The boards, camera mount and roof of a small racing quadcopter stand on this deck, which also clamps four 11 mm wide arms from above. From the craft's centre, with the nose forward, each arm lies on a diagonal with M3 screws at 21.6 and 35 mm. The screws come from below into knurled press nuts with a 4.2 mm body and a 6.3 mm flange on the deck's top. Full thrust pushes each arm up with 66 N near its outer screw. Four roof posts take M3 screws 15.25 mm to each side, 30 mm ahead and behind. Two upright plates, 1.5 mm thick, stand 10.25 mm to each side on tabs 5 mm long, centred 29.5 mm ahead. The yearly need is 2,000, for a cheap craft used in dry weather.

All the interfaces are holes and slots in one plane, so the deck is routed from 2 mm phenolic laminate. Fingers 10.6 mm wide reach 42.5 mm from the centre and hold each arm down 7.5 mm beyond its outer screw. The eight 4.2 mm holes take the press nuts from above, so every screw pulls its nut tighter into the sheet.

The nose runs to 37 mm ahead and the tail to 35.5 mm behind, which leaves at least 3.6 mm of sheet between the roof posts' holes and the plate's edge.

The slots for the upright plates are 6.2 × 1.55 mm with round ends, as a cutter leaves them. The 0.05 mm of side play keeps the plates upright, and the tab's corners bear in the round ends. These slots need a finer cutter than the rest. A six-sided window saves weight in the middle.

The model, in FreeCAD:

```python
"""Main plate."""

import math
import FreeCAD as App
import Part
from FreeCAD import Vector

PLATE_T = 2
CHEEK_T = 1.5
M3_CLEAR = 3.2
STACK = 30.5  # standard 30.5 x 30.5 board pattern
POST = STACK / 2
STACK_RADIUS = POST * math.sqrt(2)
CLAMP_RADIUS = 35  # outer arm screw
CLAMP_END, CLAMP_W = 42.5, 10.6  # the centre plates' fingers over each arm
STANDOFF_Y = 30
PRESS_NUT_HOLE = 4.2
BODY_HALF_W = 17.8
TAB_Y = -29.5
TAB_SLOT = (6.2, 1.55)  # the tab's corners bear in its round ends
WINDOW = [(0, -13.5, 2), (7.5, -5.5, 2), (7.5, 5, 2), (0, 13, 2), (-7.5, 5, 2), (-7.5, -5.5, 2)]
MAIN_NOSE = [(4, -31, 4), (6.8, -37, 1.5), (12, -37, 6)]
MAIN_TAIL = [(21.5, 30, 1.5), (19, 35.5, 4), (12, 35.5, 4), (8.8, 28.5, 3)]
CAMERA_W = 19  # standard micro camera
UP = Vector(0, 0, 1)


def rounded(corners):
    """A flat outline through (x, y, radius) corners."""
    points = [Vector(x, y, 0) for x, y, radius in corners]
    arcs = []
    for i, (x, y, radius) in enumerate(corners):
        corner = points[i]
        back = (points[i - 1] - corner).normalize()
        ahead = (points[(i + 1) % len(points)] - corner).normalize()
        half_angle = back.getAngle(ahead) / 2
        setback = radius / math.tan(half_angle)
        inward = (back + ahead).normalize()
        middle = corner + inward * (radius / math.sin(half_angle) - radius)
        arcs.append((corner + back * setback, middle, corner + ahead * setback))
    edges = []
    for i, (start, middle, end) in enumerate(arcs):
        edges.append(Part.Arc(start, middle, end).toShape())
        edges.append(Part.LineSegment(end, arcs[(i + 1) % len(arcs)][0]).toShape())
    return Part.Face(Part.Wire(edges))


def both_sides(half):
    """A half outline, and its mirror image across the Y axis."""
    return half + [(-x, y, radius) for x, y, radius in reversed(half)]


def on_arm(along, across):
    """x and y of a point on the rear left arm; across counts toward the tail."""
    return (along - across) / math.sqrt(2), (along + across) / math.sqrt(2)


def finger(way):
    """The corners of a centre plate's finger over the rear (1) or front (-1) left arm, from the plate's side outward."""
    tips = [on_arm(CLAMP_END, side * CLAMP_W / 2) for side in (-1, 1)]
    return [(BODY_HALF_W, way * (BODY_HALF_W - CLAMP_W / math.sqrt(2)), 3), *[(x, way * y, 1.5) for x, y in tips]]


def slot(x, y, length, width):
    """A flat slot with round ends, centred on x and y and long in Y."""
    r = width / 2
    low, high = y - length / 2 + r, y + length / 2 - r
    return Part.Face(Part.Wire([
        Part.LineSegment(Vector(x + r, low, 0), Vector(x + r, high, 0)).toShape(),
        Part.Arc(Vector(x + r, high, 0), Vector(x, high + r, 0), Vector(x - r, high, 0)).toShape(),
        Part.LineSegment(Vector(x - r, high, 0), Vector(x - r, low, 0)).toShape(),
        Part.Arc(Vector(x - r, low, 0), Vector(x, low - r, 0), Vector(x + r, low, 0)).toShape(),
    ]))


half = [*MAIN_NOSE, *finger(-1)[::-1], *finger(1), *MAIN_TAIL]
plate = rounded(both_sides(half)).extrude(UP * PLATE_T)
cuts = [rounded(WINDOW).extrude(UP * PLATE_T)]
for sx in (-1, 1):
    for sy in (-1, 1):
        for radius in (STACK_RADIUS, CLAMP_RADIUS):
            offset = radius / math.sqrt(2)
            cuts.append(Part.makeCylinder(PRESS_NUT_HOLE / 2, PLATE_T, Vector(sx * offset, sy * offset, 0)))
        cuts.append(Part.makeCylinder(M3_CLEAR / 2, PLATE_T, Vector(sx * POST, sy * STANDOFF_Y, 0)))
    cuts.append(slot(sx * (CAMERA_W + CHEEK_T) / 2, TAB_Y, *TAB_SLOT).extrude(UP * PLATE_T))

result = plate.cut(cuts)
Part.show(result)
```
